- Job: carries the thumb screw that locks a sliding spindle inside a post, and stops a clamp collar that slides down the outside of that post.
- Datum: the post's axis, with z = 0 at the centre of a 4.2 mm cross hole that runs along Y through both walls.
- Post: 30 mm outside, powder-coated. Spindle inside it: 20 mm.
- On the +Y side a loose brass pad lies in the hole, its outer end 14.7 mm from the axis. The thumb screw, M4 with 10 mm of thread under an 8 mm collar, pushes it with 375 N.
- The clamp collar, 35 mm across, must stop at z = 7 and may be pressed down with 50 N.
- Below, the post is free to z = −31.
- Wiped with alcohol; 60 a year.

The ring is turned from 6061-T6 tube, tapped and anodised. At 14 mm high and centred on the cross hole, its top face is the collar's stop.

The bore is 30.4 mm, which passes the coated post. The outside is 42 mm, so the wall is 5.8 mm and gives the thumb screw eight turns of M4 thread for its 375 N.

One M4 thread goes right through both walls. The thumb screw uses the +Y side. On the other side an M4 × 10 cap screw reaches into the post's hole and keeps the ring from sliding or turning. Its tip ends 21 − 10 = 11 mm from the axis, 1 mm short of the spindle. If that screw alone carries the collar's 50 N, its shear is 50/7.7 = 6.5 MPa.

The model, in FreeCAD:

```python
"""Lock ring."""

import FreeCAD as App
import Part
from FreeCAD import Vector

X, Y, Z = Vector(1, 0, 0), Vector(0, 1, 0), Vector(0, 0, 1)
RING_D, RING_H, RING_BORE = 42, 14, 30.4


def tube_profile(d, bore, z0, z1, c):
    """A ring's section, its four edges broken by c."""
    a, b = bore / 2, d / 2
    return [(a + c, z0), (b - c, z0), (b, z0 + c), (b, z1 - c), (b - c, z1), (a + c, z1), (a, z1 - c), (a, z0 + c)]


points = [Vector(x, 0, z) for x, z in tube_profile(RING_D, RING_BORE, -RING_H / 2, RING_H / 2, 0.6)]
profile = Part.Face(Part.makePolygon(points + points[:1]))
ring = profile.revolve(Vector(0, 0, 0), Z, 360)
ring = ring.cut(Part.makeCylinder(4 / 2, 2 * RING_D, Vector(0, -RING_D, 0), Y))

result = ring
Part.show(result)
```
